- Second return spring of a hand nipper, raised when the user wants a firmer action; otherwise folded into its handle.
- It hinges in two 1.3 mm holes in the cheeks of a channel 6.8 mm wide. The holes reach 6 mm from the channel's middle. The hinge axis is the datum.
- Raised, its legs rest on the channel floor, parallel to the handle's tang.
- Its nose bears on the opposite steel shank: a flat 34 mm from the axis and at 45° to the tang with the jaws open, 20 mm and 27° when shut.
- The main spring, hinged in the other handle, crosses it more than 20 mm from the datum. The main spring's loop is 4.0 mm wide inside, and its nose is 41 mm from its own hinge. The two must not touch.
- It should add about 3 N at mid-handle with the jaws shut.
- Alcohol, water, 20,000 strokes; 200,000 a year.

Two widths decide this shape: 4.0 mm where it passes through the main spring, and 6.8 mm where it hinges. The hairpin is therefore narrow from the nose to the bow, 3.8 mm over the wire, and then steps out to the cheeks through two opposite 20° bends. Stubs turn outward into the holes.

It is bent from 1.2 mm hard-drawn 1.4310 (AISI 301/302) stainless wire, which needs no coating against water. The bow has a 25 mm radius, and a 36° kink sets the nose on the shank.

The nose is 40 mm from the hinge, shorter than the main spring, to keep the two noses apart. The price is reach: used alone it opens the jaws less than the main spring does.

The nose bend has a centre-line radius of only 1.3 mm, or 0.7 mm inside. That is tight for this wire, so it must be bought to a wrap test. Force and life are to be tested.

The model, in OpenSCAD:

```openscad
// Inner spring.

$fn = 96;

WIRE = 1.2;
ELBOW_R = 1.5;
STUB = 1.5;
// narrow as far as the bow, then stepped out to the cheeks
INNER_LEG = [ // angle, radius, straight, turn
    [90, 1.3, 4.2, -90],
    [36, 3, 8.5, 180],
    [30, 25, 1.2, 90],
    [20, 3, 3.3, 180],
    [20, 3, 4, 180],
    [90, ELBOW_R, STUB, 0],
];

ARC_STEP = 2; // degrees of bend from one ring of points to the next

function move(v) = [[1, 0, 0, v.x], [0, 1, 0, v.y], [0, 0, 1, v.z], [0, 0, 0, 1]];
function turn_x(a) = [[1, 0, 0, 0], [0, cos(a), -sin(a), 0], [0, sin(a), cos(a), 0], [0, 0, 0, 1]];
function turn_y(a) = [[cos(a), 0, sin(a), 0], [0, 1, 0, 0], [-sin(a), 0, cos(a), 0], [0, 0, 0, 1]];
function turn_z(a) = [[cos(a), -sin(a), 0, 0], [sin(a), cos(a), 0, 0], [0, 0, 1, 0], [0, 0, 0, 1]];

// Along an arc that sets off along x and bends towards y.
function bend(angle, radius) = move([0, radius, 0]) * turn_z(angle) * move([0, -radius, 0]);

// Frames along the centre line, x along the wire; roll keeps the rings from twisting.
function stations(bends, at, roll = 0, i = 0) =
    i == len(bends) ? [at * turn_x(-roll)] :
    let (
        angle = bends[i][0],
        radius = bends[i][1],
        straight = bends[i][2],
        turn = bends[i][3],
        steps = ceil(angle / ARC_STEP),
        next = at * bend(angle, radius) * move([straight, 0, 0]) * turn_x(turn)
    )
    concat(
        [for (k = [0 : steps]) at * bend(angle * k / steps, radius) * turn_x(-roll)],
        stations(bends, next, roll + turn, i + 1)
    );

// The centre line of one leg, with its stub on the y axis, as it stands when raised.
function spring_leg(bends) =
    let (
        // sets off along y, bends towards x
        start = [[0, 1, 0, 0], [1, 0, 0, 0], [0, 0, -1, 0], [0, 0, 0, 1]],
        line = stations(bends, start),
        end = line[len(line) - 1],
        knee = bends[1][0],
        bow = bends[2][0],
        raised = turn_y(knee - bow) * move([-end[0][3], 0, -end[2][3]])
    )
    [for (s = line) raised * s];

// The wire's outline at one frame.
function ring(frame) = [
    for (j = [0 : $fn - 1])
        let (
            a = 360 * j / $fn,
            p = frame * [0, WIRE / 2 * cos(a), WIRE / 2 * sin(a), 1]
        )
        [p[0], p[1], p[2]]
];

// A closed skin over a row of rings.
module skin(rings) {
    n = len(rings[0]);
    last = len(rings) - 1;
    polyhedron(
        points = [for (r = rings) for (p = r) p],
        faces = concat(
            [[for (j = [0 : n - 1]) j]],
            [
                for (i = [0 : last - 1])
                    for (j = [0 : n - 1])
                        let (
                            a = i * n + j,
                            b = i * n + (j + 1) % n
                        )
                        for (f = [[a, a + n, b + n], [a, b + n, b]]) f
            ],
            [[for (j = [n - 1 : -1 : 0]) last * n + j]]
        ),
        convexity = 10
    );
}

leg = [for (frame = spring_leg(INNER_LEG)) ring(frame)];

// from the far stub to the middle, then out along the leg
skin(concat(
    [for (i = [len(leg) - 1 : -1 : 1]) [for (p = leg[i]) [p.x, -p.y, p.z]]],
    leg
));
```
